Inside a patrol robot, this piece takes the load of a camera head's pedestal and passes it to two sheet-metal legs; 30 are made a year. Measured from the head's vertical axis, four M8 screws come down on a 152 mm square. The legs' top flanges lie between 67 and 94 mm ahead of and behind the axis, each with two 5.5 mm holes at 77 mm, 40 mm to either side. From the flanges to the underside of the robot's roof there are 13 mm, and 1 to 5 mm of that is kept for shims, since the roof is a weldment. Cables rise through the middle to a 50 mm hole in the roof. The head unit and its pedestal weigh about 21 kg, and a push of 150 N may act on it 554 mm above the flanges. The space is dry.

The screws need threads, and the height left is small. A 10 mm plate of 6061-T6 gives the M8 screws 10 mm of thread and leaves 3 mm for shims at the nominal height.

The push gives 150 N x 0.554 m = 83 Nm. Across 152 mm that is 273 N on each of two screws, and the weight adds 52 N. This force reaches the leg's screw 36 mm away. There the bar is 36 mm wide less a 5 mm hole, so it bends at about 23 MPa.

The outline is 182 mm square and ends 3 mm inside the legs' outer faces. A 110 mm square opening with 20 mm corners lets the cables through with room for plugs and saves weight. The plate is flat, so it is laser cut, and the eight holes are then drilled and tapped in a jig: M8 for the pedestal, M5 for the legs.

The part in FreeCAD (millimetres):

```python
"""Bridge top."""

import FreeCAD as App
import Part
from FreeCAD import Vector

LEG_Y = 91
LEG_HEAD_X = 40
BRIDGE_T = 10
FOOT_SCREW = 76


def corners(x, y):
    return [(x, y), (-x, y), (-x, -y), (x, -y)]


def rounded_plate(side, radius):
    """A square plate centred on the origin, with its upright edges rounded."""
    plate = Part.makeBox(side, side, BRIDGE_T, Vector(-side / 2, -side / 2, 0))
    upright = [e for e in plate.Edges if abs(e.CenterOfMass.z - BRIDGE_T / 2) < 1e-6]
    return plate.makeFillet(radius, upright)


def drill(d, depth, spots):
    return [Part.makeCylinder(d / 2, depth, Vector(x, y, BRIDGE_T - depth)) for x, y in spots]


part = rounded_plate(2 * LEG_Y, 8).cut(rounded_plate(110, 20))
holes = drill(8, BRIDGE_T, corners(FOOT_SCREW, FOOT_SCREW))
holes += drill(5, BRIDGE_T, corners(LEG_HEAD_X, LEG_Y - 14))

result = part.cut(holes).removeSplitter()
Part.show(result)
```
